This shelf guides a sprung castor beside the truck's driven wheel. The castor's carrier, 156 mm wide, moves up and down below it on two vertical guide screws.

Datum is the front face of an upright steel back plate, 140 mm wide, at the castor's middle. The guides' axes lie 59.8 mm in front of it and 58 mm to each side. Each runs in a bronze bush of 22 mm outside diameter, pressed into your part. Two gussets, 9.5 mm thick and 20 mm either side of the middle, stand on top and tie it to the back plate.

At the end of its travel the castor pushes up with its static rating, 8.83 kN, as much as 22 mm in front of the guides. Floors are dry. Make it for 800 a year.

At the back plate the moment is 8.83 x (59.8 + 22) = 722 N m. A 19.05 mm plate, 140 mm wide there, sees 85 MPa even if the gussets do nothing, so S235 will do. The same thickness gives the bushes a long seat.

The outline follows the forces. It is 164 mm wide round the guides, which leaves 13 mm of metal outside each bush and in front of it. Then it narrows to the back plate's 140 mm. The front corners have a radius of 14 mm.

It is cut by laser, and the two 22 mm seats are reamed only after welding. Weld shrinkage would otherwise tilt the bushes and make the guides bind. Zinc plating follows.

The part in CadQuery (millimetres):

```python
"""Castor bracket. Its origin is midway between the guides' axes, on the underside; the back plate's front face is at y = 59.8."""

import cadquery as cq

T10 = 9.53
T13 = 12.7
T19 = 19.05
SIDES = (1, -1)  # right, left
WALL_BACK = 254  # where the body ends and the mast begins
WALL_Y = WALL_BACK - T10
CASTOR_Y = 172
CASTOR_BACK = (70, 165, 305)
GUIDE_X = 58
CARRIER_W = 156
BUSH_D = 22

half_w = CARRIER_W / 2 + 4
back_y = WALL_Y - T13 - CASTOR_Y

result = (
    cq.Workplane("XY")
    .polyline(
        [
            (half_w, -24),
            (half_w, 24),
            (CASTOR_BACK[0], back_y),
            (-CASTOR_BACK[0], back_y),
            (-half_w, 24),
            (-half_w, -24),
        ]
    )
    .close()
    .extrude(T19)
    .edges("|Z and (<X or >X)")
    .fillet(14)
    .faces(">Z")
    .workplane(origin=(0, 0, 0))
    .pushPoints([(s * GUIDE_X, 0) for s in SIDES])
    .hole(BUSH_D)
)
```
